- Front grip of a small hand plane: the free hand presses on it with up to 100 N and steers.
- It stands on a round pad 18.6 mm in diameter. From the pad's centre rises a boss, 10 mm in diameter and 7 mm high.
- An upright 5 mm rod comes out of the boss and ends 25.3 mm above the pad.
- A slotted nut, 9 mm in diameter and 15 mm long, screws onto the rod and holds the knob. It needs 6 mm of thread or more and should end flush with the top.
- Bare hands, with changing humidity; it should match a dark hardwood rear handle.
- 1,500 a year.

Rosewood matches the rear handle and stands the nut's pressure. The knob is turned from dowel with the grain upright, along the rod, and varnished.

Its height follows from the rod and nut. The nut's seat is 18.8 mm above the pad, which gives it 6.5 mm of thread; with 15 mm of nut above that, the knob is 33.8 mm high. The head swells to about 30 mm for the palm, and the foot returns to the pad's 18.6 mm.

A socket of 10.3 mm, 8 mm deep, drops over the boss with 1 mm to spare above it, so the foot is sure to bear on the pad. There 100 N is only 0.5 MPa.

The waist is the weak place. It narrows to 14.8 mm at the height of the socket, and leaves about 2.2 mm of wood around it. I accept that for the shape under the fingers, since the boss inside takes the sideways push.

CAD program (OpenSCAD, mm):

```openscad
// Knob.

$fn = 96;

knob_foot_d = 18.6;
knob_boss_d = 10;
bore_d = 5.5;
socket_play = 0.3;
knob_h = 33.8;
// start point, heading, [radius, turn] of each arc
knob_curve = [[knob_foot_d / 2, 1.2], 135, [[6.5, -95], [15.5, 50], [10.5, 60], [16, 21]]];
barrel_d = 9;
nut_play = 0.2;
barrel_l = 15;
knob_socket = 8;
eps = 0.01;

// A chain of tangent arcs.
function flow(curve, i = 0) =
    let (start = curve[0], heading = curve[1], arcs = curve[2])
    i == len(arcs) ? [start] :
    let (
        r = arcs[i][0],
        turn = arcs[i][1],
        side = heading + sign(turn) * 90,
        c = start + r * [cos(side), sin(side)],
        n = ceil(abs(turn) * $fn / 360),
        end = c - r * [cos(side + turn), sin(side + turn)]
    )
    concat(
        [for (k = [0 : n - 1])
            let (a = side + turn * k / n)
            c - r * [cos(a), sin(a)]],
        flow([end, heading + turn, arcs], i + 1)
    );

module knob() {
    rotate_extrude()
        polygon(concat(
            flow(knob_curve),
            [[0, knob_h], [0, 0], [knob_foot_d / 2, 0]]
        ));
}

module bore() {
    translate([0, 0, -eps])
        cylinder(d = bore_d, h = knob_h + 2 * eps);
}

module socket() {
    translate([0, 0, -eps])
        cylinder(d = knob_boss_d + socket_play, h = knob_socket + eps);
}

module barrel() {
    translate([0, 0, knob_h - barrel_l])
        cylinder(d = barrel_d + nut_play, h = barrel_l + eps);
}

difference() {
    knob();
    bore();
    socket();
    barrel();
}
```
